A hovering toy measures its height by infrared light that it sends down and reads back. The emitter must not shine straight into the receiver beside it. z = 0 lies 0.1 mm under the circuit board, and z falls toward the floor.

- Emitter: a flangeless 3 mm diode, 5.2 mm long, pointing down; its two leads, 2.54 mm apart, are soldered to the board.
- Receiver: 8 mm to the side, from z -4.3 to z -10.8.
- The part passes a 5.4 mm hole in the pod's floor, from z -2.4 to z -4.0.
- When the toy is parked, the base is at z -14.4.
- No light may leave except downward, also not toward the board.
- No load but its own weight, and the shock of falls.
- 200,000 pieces a year.

A plain tube would leak at its upper end, so I make a cup. Its closed end lies between diode and board, with two 0.8 mm holes for the leads. Once the diode is soldered it holds the cup, and nothing else is needed to fasten it.

The material is PP, black with carbon, because many black dyes let infrared through. The walls are 0.75 mm thick.

The cup is 5.2 mm across at its mouth, which passes the floor's hole with 0.2 mm of play. At 13.5 mm long it ends 2.7 mm below the receiver and 0.9 mm above the parked base. From the diode's tip to the mouth is 7.5 mm, at an inner radius of 1.85 mm, so light from the tip leaves within about 14° of the axis.

Inside and outside are drafted, and the mould parts at the mouth.

The part in FreeCAD (millimetres):

```python
"""Sensor tube. A black cup, its end on z = 0. It shuts the emitter in on all sides but one, and so screens the receiver."""

import FreeCAD as App
import Part
from FreeCAD import Vector
from math import radians, tan

DRAFT = 0.7  # degrees, on hidden walls and posts
SLOPE = tan(radians(DRAFT))
WIRE_HOLE = 0.8
TUBE_D = 5.2
TUBE_L = 13.5
TUBE_WALL = 0.75
LED_PITCH = 2.54


def post(d, z0, z1):
    """A drafted round post, d across at z0 and slimmer toward z1."""
    h = abs(z1 - z0)
    return Part.makeCone(d / 2, d / 2 - h * SLOPE, h, Vector(0, 0, z0), Vector(0, 0, z1 - z0))


tube = post(TUBE_D, -TUBE_L, 0)
tube = tube.cut(post(TUBE_D - 2 * TUBE_WALL, -TUBE_L, -TUBE_WALL))
for x in (-LED_PITCH / 2, LED_PITCH / 2):
    tube = tube.cut(Part.makeCylinder(WIRE_HOLE / 2, 3 * TUBE_WALL, Vector(x, 0, -2 * TUBE_WALL)))

result = tube
Part.show(result)
```
